Between the lower and upper cabinets of an outdoor substation, both 1,000 mm wide, the front is open over a height of 183 mm and must be closed against rain and a 2.5 mm probe. Heights count from the lower cabinet's roof and depths from the front face of two frame uprights, which have 9 mm holes at 470 mm either side of the middle, 95 and 155 mm up. The roof's rear edge turns up 20 mm, filling the first 2 mm in front of that face; the upper cabinet's sheet drip slopes forward and down at 45°, with its underside 185 mm up at 2 mm in front and its tip 16 mm in front. The drip spans only the middle 900 mm; beyond it the upper cabinet's front is flush with the uprights' front faces and ends 183 mm up. We need 300 a year.

Water must run down the front and land on the lower roof ahead of its upturned edge. A flat 2 mm sheet across the full 1,000 mm does most of this, and its foot is bent forward by about 27° from 26 mm up. The foot passes the upturned edge with about 1 mm of air and ends 2 mm above the roof, too narrow for the probe.

The top edge stops at 183 mm, tucked behind and about 2 mm below the drip, so along the drip's 900 mm water from above falls in front of it. The outer 50 mm at each end has no drip: water running down the cabinet's front there meets the apron's top edge and, left open, would seep behind it. So once the upper cabinet is on, a bead of neutral-cure outdoor sealant closes these 50 mm, from the drip's end to the apron's. The top edge is only a 2 mm ledge in front of the cabinet, so the bead laps about 5 mm up the cabinet's front and 5 mm down the apron's, and is smoothed to shed water forward. It is cut, and laid afresh, whenever the apron or the upper cabinet comes off. Four 9 mm holes match the uprights for M8 bolts. Laser cutting and one bend in DC01 make the whole part, and it is painted on its own because it is bolted on, not welded.

The model, in build123d:

```python
"""Apron."""

from build123d import *

RIGHT, BACK, UP = Vector(1, 0, 0), Vector(0, 1, 0), Vector(0, 0, 1)
SIDES = (-1, 1)
CUT = Mode.SUBTRACT
SHEET = 2
CLEAR = {3: 3.4, 4: 4.5, 5: 5.5, 6: 6.6, 8: 9, 10: 11, 12: 13.5, 16: 17.5}
HALF = 500
LV_Z = 300
LV_H = 1090
HV_Z = 1573
LV_TOP = LV_Z + LV_H
FIX_X = 470
APRON_FIX_Z = (1485, 1545)
APRON_KICK = (12, 26)


def about(width, middle=0):
    return middle - width / 2, middle + width / 2


def on(point, way=UP, x=None):
    """The place whose z points along way."""
    return Plane(Vector(point), x_dir=(BACK if abs(way.X) > 0.9 else RIGHT) if x is None else x, z_dir=way).location


def holes(d, points, way=UP, reach=15):
    """Round holes that run this far to both sides of each point."""
    with Locations(*[on(point, way) for point in points]):
        Cylinder(d / 2, 2 * reach, mode=CUT)


def prism(face, span, plane=Plane.XY, mode=Mode.ADD):
    extrude(plane.offset(min(span)) * face, abs(span[1] - span[0]), plane.z_dir, mode=mode)


def folded(line, t, r=None):
    """The section of a bent sheet: the metal lies left of the line, and its bends have the inside radius r."""
    points, r = [Vector(p) for p in line], r or t
    ways = [(b - a).normalized() for a, b in zip(points, points[1:])]
    lefts = [UP.cross(way) for way in ways]
    edges = [Edge.make_line(p, p + left * t) for p, left in ((points[0], lefts[0]), (points[-1], lefts[-1]))]
    for skin in (0, t):
        here = points[0] + lefts[0] * skin
        for corner, a, b in zip(points[1:], lefts, lefts[1:]):
            reach = r + t if a.cross(b).Z > 0 else -r
            centre = corner + (a + b) * (reach / (1 + a.dot(b)))
            arc = [centre + n * (skin - reach) for n in (a, (a + b).normalized(), b)]
            edges += [Edge.make_line(here, arc[0]), Edge.make_three_point_arc(*arc)]
            here = arc[2]
        edges.append(Edge.make_line(here, points[-1] + lefts[-1] * skin))
    return Face(Wire.combine(edges)[0])


with BuildPart() as part:
    # The top edge's outer 50 at each end is sealed to the upper cabinet's front, where no drip covers it
    prism(folded([(-APRON_KICK[0], SHEET), (0, APRON_KICK[1]), (0, HV_Z - LV_TOP)], SHEET), about(2 * HALF), Plane.YZ)
    holes(CLEAR[8], [(s * FIX_X, 0, z - LV_TOP) for s in SIDES for z in APRON_FIX_Z], BACK)

result = part.part
```
